Keep ropes and debris larger than 50 mm out of the power module of a seabed drilling rig, while its 300 mm thrusters move water freely through at least 70% of the guarded face. The guard lies over an opening of 1,178 by 722 mm, under a clamping frame of 1,230 by 770 mm with 32 mm corners and a 24 mm border, which also runs round a notch 170 mm wide and 130 mm deep in the middle of its top edge. Eight M6 screws pass through both, from the common centre at 603 mm across with 240 mm up or down, and at 330 mm across with 373 mm up or down. On one of the module's four sides two cameras of 80 mm diameter look out 309 mm above the centre, 44 mm to each side; one pattern must serve all four. Twenty guards a year, in seawater.

Woven mesh would need its edges bound. A laser-cut sheet has mesh, border and screw holes in one piece. Stainless steel 316, 3 mm thick, does not depend on its paint to resist the sea, which matters round hundreds of small openings.

Square holes of 35 mm at a pitch of 40 mm leave 35² / 40² = 77% of the field open, or 73% of the whole opening, and their diagonal of 49.5 mm stops what the brief names. All of them lie inside the opening behind.

A notch in the top edge, 170 mm wide and 130 mm deep, gives both cameras a clear view. On the three sides without cameras an open notch would leave a gap of 170 by 106 mm, against the limit of 50 mm. So the laser leaves a plate in the notch, inside a 3 mm slot and held by four bridges 8 mm wide. Only on the guard for the cameras' side are the bridges sawn through and filed flush before it is fitted; there the cameras fill 168 of the notch's 170 mm. The 73% stands, since it leaves the notch out. Squares that would come within 10 mm of it are left out, so its edge stays whole. The 5 mm bars will dent under a hard knock, but the sheet unscrews.

CAD program (build123d, mm):

```python
"""Guard mesh."""

from build123d import *

CLEAR = {3: 3.4, 4: 4.5, 5: 5.5, 6: 6.6, 8: 9, 10: 11, 12: 13.5, 16: 17.5, 20: 21}  # clearance holes by thread
GUARD = (1230, 770)
GUARD_NOTCH = (170, 130)
GUARD_BOLTS = [(s * x, t * y) for s in (-1, 1) for t in (-1, 1) for x, y in ((603, 240), (330, 373))]
MESH_T, MESH_PITCH, MESH_HOLE, MESH_COUNT = 3, 40, 35, (29, 18)
NOTCH_SLOT, BRIDGE_W, BRIDGE_X = 3, 8, 50  # the bridges are cut only for the side with the cameras


def holes(points, d):
    """Round holes in the open sketch."""
    with Locations(*points):
        Circle(d / 2, mode=Mode.SUBTRACT)


def guard_face(inset):
    """The guard's outline, with the notch for the cameras, drawn in by inset."""
    with BuildSketch() as face:
        RectangleRounded(GUARD[0] - 2 * inset, GUARD[1] - 2 * inset, 32 - inset)
        with Locations((0, GUARD[1] / 2)):
            RectangleRounded(GUARD_NOTCH[0] + 2 * inset, 2 * (GUARD_NOTCH[1] + inset), 20 + inset, mode=Mode.SUBTRACT)
    return face.sketch


def notch_plate():
    """It shuts the notch but for a slot, and hangs on a bridge at each side and two below."""
    width, depth = GUARD_NOTCH
    with BuildSketch() as plate:
        with Locations((0, GUARD[1] / 2)):
            RectangleRounded(width - 2 * NOTCH_SLOT, 2 * (depth - NOTCH_SLOT), 20 - NOTCH_SLOT)
        with Locations((0, GUARD[1] / 2 - depth / 2)):
            Rectangle(width + 2 * NOTCH_SLOT, BRIDGE_W)
        with Locations(*[(s * BRIDGE_X, GUARD[1] / 2 - depth) for s in (-1, 1)]):
            Rectangle(BRIDGE_W, 4 * NOTCH_SLOT)
        Rectangle(*GUARD, mode=Mode.INTERSECT)  # level with the guard's top edge
    return plate.sketch


clear = GUARD_NOTCH[0] / 2 + MESH_HOLE / 2 + 10, GUARD[1] / 2 - GUARD_NOTCH[1] - MESH_HOLE / 2 - 10
meshes = [p for p in GridLocations(MESH_PITCH, MESH_PITCH, *MESH_COUNT) if abs(p.position.X) > clear[0] or p.position.Y < clear[1]]
with BuildPart() as mesh:
    with BuildSketch():
        add(guard_face(0))
        add(notch_plate())
        with Locations(*meshes):
            Rectangle(MESH_HOLE, MESH_HOLE, mode=Mode.SUBTRACT)
        holes(GUARD_BOLTS, CLEAR[6])
    extrude(amount=MESH_T)

result = mesh.part
```
